- Two of these stand along an infrared oven's lamps, one at each end of them. They hold a wire guard under the lamps and cover the lamps' ceramic ends and wiring from below.
- Datum: the oven's flat ceiling and its centre line.
- Ceiling: 1.21 mm sheet. On each side it has three 2.3 mm pilot holes for 2.9 mm tapping screws, 387 mm from the centre line and 420 mm apart, the middle one halfway along the oven.
- Lamps: 720 mm long across the oven, axes 30 mm below the ceiling, end caps 18 mm thick and 22 mm long.
- Guard: four cross wires, 2 mm thick, 764 mm long and 225 mm apart, 59 mm below the ceiling. A 3 mm edge wire joins them near each end, 374 mm from the centre line. It must come out by hand for a change of lamps.
- The film below is 600 mm wide and must see the lamps over its full width.
- Room: 84 mm below the ceiling, 405 mm to each side of the centre line, 985 mm along the oven.
- Need: 400 a year.

Next to infrared lamps a coating would not last, so the rail is bare 304 stainless, 1.21 mm thick, laser-cut and bent twice.

An 18 mm flange at the top is screwed to the ceiling through three 3.4 mm holes. It points away from the lamps, where a screwdriver reaches it. The web stands 377 mm from the centre line, 16 mm beyond the lamps' ends, which leaves room for the wires that link them. At the bottom a 41 mm flange turns inward under the caps. The caps reach in to 338 mm from the centre line, so a 36 mm flange would cover only 19 of their 22 mm. One of 39 mm would end flush with them; the last 2 mm allow for a lamp that sits off centre. The opening between two rails is 672 mm, wider than the film.

Four 3 mm holes in the web take the guard's wires. The wires are 12 mm longer than the space between the webs, and the edge wires keep the guard from shifting sideways, so it needs no screws. It is bowed by hand and sprung in, one side first. The other side must then pass the opposite flange, which brings the wires' ends some 50 mm closer together and bows the guard by about 120 mm. That puts about 400 MPa into a 2 mm wire. Hard-drawn stainless springs back from this and annealed wire stays bent, so the guard must be of hard-drawn wire. The rail is 920 mm long.

The part in CadQuery (millimetres):

```python
"""Side rail, on the right of the oven.

x counts from the oven's centre line, y from the rail's middle, and z from the
ground, so the ceiling lies at z = 803.79.
"""

import cadquery as cq

LIGHT = 1.21
PLATE = 3.04
M3_CLEAR = 3.4
ROOF = 805
CEILING = ROOF - LIGHT
RAIL_X, RAIL_W, RAIL_Z, RAIL_L = 377, 41, 735, 920  # the lower flange covers the lamps' caps and ends 2 beyond them
RAIL_SCREWS = [(RAIL_X + 10, y) for y in (-420, 0, 420)]
GUARD_Z, GUARD_Y = RAIL_Z + 10, [225 * (k - 1.5) for k in range(4)]


def bend(x, z):
    """Selector for the lengthwise edge at a corner of the profile."""
    return cq.selectors.NearestToPointSelector((x, 0, z))


rail = (
    cq.Workplane("XZ")
    .polyline([
        (RAIL_X - RAIL_W, RAIL_Z),
        (RAIL_X, RAIL_Z),
        (RAIL_X, CEILING - LIGHT),
        (RAIL_X + 18, CEILING - LIGHT),
        (RAIL_X + 18, CEILING),
        (RAIL_X - LIGHT, CEILING),
        (RAIL_X - LIGHT, RAIL_Z + LIGHT),
        (RAIL_X - RAIL_W, RAIL_Z + LIGHT),
    ])
    .close()
    .extrude(RAIL_L / 2, both=True)
    .edges(bend(RAIL_X - LIGHT, RAIL_Z + LIGHT) + bend(RAIL_X, CEILING - LIGHT))
    .fillet(LIGHT)
    .edges(bend(RAIL_X, RAIL_Z) + bend(RAIL_X - LIGHT, CEILING))
    .fillet(2 * LIGHT)
)

screw_holes = (
    cq.Workplane("XY")
    .workplane(offset=CEILING)
    .pushPoints(RAIL_SCREWS)
    .circle(M3_CLEAR / 2)
    .extrude(PLATE, both=True)
)
guard_holes = (
    cq.Workplane("YZ")
    .workplane(offset=RAIL_X)
    .pushPoints([(y, GUARD_Z) for y in GUARD_Y])
    .circle(3 / 2)
    .extrude(PLATE, both=True)
)

result = rail.cut(screw_holes).cut(guard_holes)
```
